A servo motor drives the wrist bend of our robot through one pair of spur gears. You have the small one, on the motor shaft.

All lengths are from the motor's mounting face. The shaft is 19 mm in diameter and 40 long, with a 6 mm key from 12 to 37. The wheel has 82 teeth, module 1.5, 20 degrees; its teeth lie from 28 to 42, and its axis is 93 mm from the motor's. The motor goes in with the pinion already mounted, through a 70 mm hole in an 18 mm wall. Behind the wall is a pocket of 74 mm that ends at 48.

Peak torque is 9.5 N m both ways, top speed 5,000 rpm, in grease. The pinion must not creep along the shaft. 300 a year are needed.

For 93 mm centres with an 82-tooth wheel the pinion gets 42 teeth. Its tip circle is 66 mm, so it passes the 70 mm hole with 2 mm all round.

The teeth run from 28 to 44 mm, 16 wide, and cover the wheel's 14 with 2 mm to spare at the far end. The peak tooth force is only 9.5 / 0.0315 = 300 N. Wear at 5,000 rpm is the harder duty, hence 16MnCr5, hobbed, case-hardened and ground.

A hub of 34 mm reaches back to 12 mm from the motor's face. It gives the bore 32 mm of length, of which 28 sit on the shaft, and the keyway runs through. The hub also takes an M5 set screw, opposite the key, which stops the pinion from creeping. The screw lies 19 mm from the motor's face, clear of the teeth, and has 7.5 mm of wall to hold its thread.

The part in FreeCAD (millimetres):

```python
"""J5 pinion."""

import math
import FreeCAD as App
import Part
from FreeCAD import Vector

LEAD = 0.5  # lead-in chamfer of turned edges and bores
KEY = {19: (6, 3.5, 2.8)}  # DIN 6885: width, depth in the shaft, depth in the hub
BACKLASH = 0.05  # of a module, off each wheel's teeth

MODULE, TEETH = 1.5, 42
START, END = 28, 44
BORE = 19
HUB_RADIUS, HUB_START = 17, 12
SET_SCREW = 5


def polar(radius, angle):
    return Vector(radius * math.cos(math.radians(angle)), radius * math.sin(math.radians(angle)), START)


def flank(module, teeth):
    """Radius and half angle of an involute tooth of 20 degrees, from its root to its tip."""
    pitch, angle = module * teeth / 2, math.radians(20)
    base, root, tip = pitch * math.cos(angle), pitch - 1.25 * module, pitch + module
    points = []
    for radius in (root, (2 * root + tip) / 3, tip):
        roll = math.acos(base / radius)
        points.append((radius, math.degrees((math.pi / 2 - BACKLASH) / teeth + math.tan(angle) - angle - math.tan(roll) + roll)))
    return points


def toothed(module, teeth):
    side, edges = flank(module, teeth), []
    for k in range(teeth):
        rise, fall = ([polar(r, 360 * k / teeth + sign * half) for r, half in side] for sign in (-1, 1))
        edges.append(Part.Arc(*rise).toShape())
        edges.append(Part.Arc(rise[-1], polar(side[-1][0], 360 * k / teeth), fall[-1]).toShape())
        edges.append(Part.Arc(*reversed(fall)).toShape())
        edges.append(Part.LineSegment(fall[0], polar(side[0][0], 360 * (k + 1) / teeth - side[0][1])).toShape())
    return Part.Face(Part.Wire(edges))


def circles(shape, radius, levels):
    """The circular edges of a radius about the Z axis at the given heights."""
    return [e for e in shape.Edges
            if isinstance(e.Curve, Part.Circle) and abs(e.Curve.Radius - radius) < 1e-4
            and any(abs(e.CenterOfMass.z - z) < 1e-4 for z in levels)]


# Toothed rim; the blank stands proud of the tips, so only its chamfers cut,
# and its seam lies in a tooth gap
proud = 0.5
blank_radius = MODULE * (TEETH / 2 + 1) + proud
blank = Part.makeCylinder(blank_radius, END - START, Vector(0, 0, START))
blank = blank.makeChamfer(LEAD + proud, circles(blank, blank_radius, (START, END)))
blank = blank.rotated(Vector(0, 0, 0), Vector(0, 0, 1), 180 / TEETH)
wheel = toothed(MODULE, TEETH).extrude(Vector(0, 0, END - START)).common(blank)

# Hub
hub = Part.makeCylinder(HUB_RADIUS, START - HUB_START, Vector(0, 0, HUB_START))
hub = hub.makeChamfer(LEAD, circles(hub, HUB_RADIUS, (HUB_START,)))
wheel = wheel.fuse(hub).removeSplitter()

# Bore
wheel = wheel.cut(Part.makeCylinder(BORE / 2, END - HUB_START + 2, Vector(0, 0, HUB_START - 1)))
wheel = wheel.makeChamfer(LEAD, circles(wheel, BORE / 2, (HUB_START, END)))

# Hub keyway
width, _, depth = KEY[BORE]
wheel = wheel.cut(Part.makeBox(BORE / 2 + depth, width, END - HUB_START + 2, Vector(0, -width / 2, HUB_START - 1)))

# Set screw hole
wheel = wheel.cut(Part.makeCylinder(SET_SCREW / 2, HUB_RADIUS - BORE / 2 + 1,
                                    Vector(-HUB_RADIUS, 0, HUB_START + 7), Vector(1, 0, 0)))

result = wheel
Part.show(result)
```
